The top of this load carrier is a flat deck on which the customer stands his own goods. Origin at its centre, nose toward minus y, all in mm.

It covers a body 460 wide and 730 long with 80 corner radii. The body is recessed at both sides (27 deep, 256 long at the root) and at the rear (44 deep, 242 long), each in the middle and with ends at 45 degrees. The deck must follow these.

Below it, a rim has M4 threads at (±150, -354), (±219, -240), (±192, 0), (±219, 240) and (±101, 312). Two beams support it lengthwise, with edges at x = ±81 and ±119.

Goods slide across it, so nothing may stand proud, and hands hold its edge. At worst 120 kg rest on one 200 mm runner along the centre line. 300 a year.

Between the beams the plate spans about 160 mm. The runner's 1,180 N in the middle gives 1,180 × 160 / 4 = 47 N m. If only a 200 mm strip works, 3.42 mm of mild steel sees about 120 N/mm², half its yield.

The same thickness takes the countersinks. An M4 head needs a cone 8.96 mm across, which goes 2 mm deep and leaves 1.4 mm of plain 5 mm hole under it. The ten screws then lie flush.

The blank is laser-cut to the body's outline with its three recesses, and stays flat. The top and lower edges both get a 0.3 mm chamfer all round on a router, because a raw laser edge would cut hands and thin the powder coat. Chamfering the top alone would not do, as fingers bear on the lower edge whenever the deck is lifted on or off. The blank is turned over on the router for it. At about 8 kg it is a heavy piece. Thinner sheet would save weight but leave little under the screw heads.

The part in build123d (millimetres):

```python
"""Deck."""

import math
from build123d import *

DECK_T = 3.42
EDGE = 0.3  # chamfer on cut edges that a hand meets
LENGTH = 730
WIDTH = 460
CORNER = 80
DECK_HOLE, SINK = 5, {4: 8.96, 6: 13.44}  # for ISO 10642
DECK_SCREWS = [(s * x, y) for x, y in ((150, -354), (219, -240), (192, 0), (219, 240), (101, 312)) for s in (1, -1)]
SIDE_NOTCH = (128, 27, 230)
REAR_NOTCH = (121, 44, 210)


def plan(inset=0.0):
    with BuildSketch() as outline:
        RectangleRounded(WIDTH - 2 * inset, LENGTH - 2 * inset, CORNER - inset)
    return outline.sketch


def notches(grow=0.0):
    """The three bites out of the deck's edge, with ends at 45 degrees."""
    with BuildSketch() as bites:
        for (half, depth, _), edge, turn in ((SIDE_NOTCH, WIDTH / 2, 90), (SIDE_NOTCH, WIDTH / 2, -90), (REAR_NOTCH, LENGTH / 2, 0)):
            root, run = half + grow * math.tan(math.pi / 8), depth + grow + 1
            Polygon((-root, edge - depth - grow), (root, edge - depth - grow), (root + run, edge + 1), (-root - run, edge + 1), align=None, rotation=turn)
    return bites.sketch


def deck_blank():
    with BuildPart() as deck:
        with BuildSketch():
            add(plan())
            add(notches(), mode=Mode.SUBTRACT)
        extrude(amount=DECK_T)
        with Locations(*[(x, y, DECK_T) for x, y in DECK_SCREWS]):
            CounterSinkHole(DECK_HOLE / 2, SINK[4] / 2, counter_sink_angle=90)
    return deck.part


with BuildPart() as deck:
    add(deck_blank())
    # Top and underside: fingers bear on the lower edge when the deck is lifted
    chamfer([edge for face in deck.faces().filter_by(Axis.Z) for edge in face.outer_wire().edges()], EDGE)

result = deck.part
```
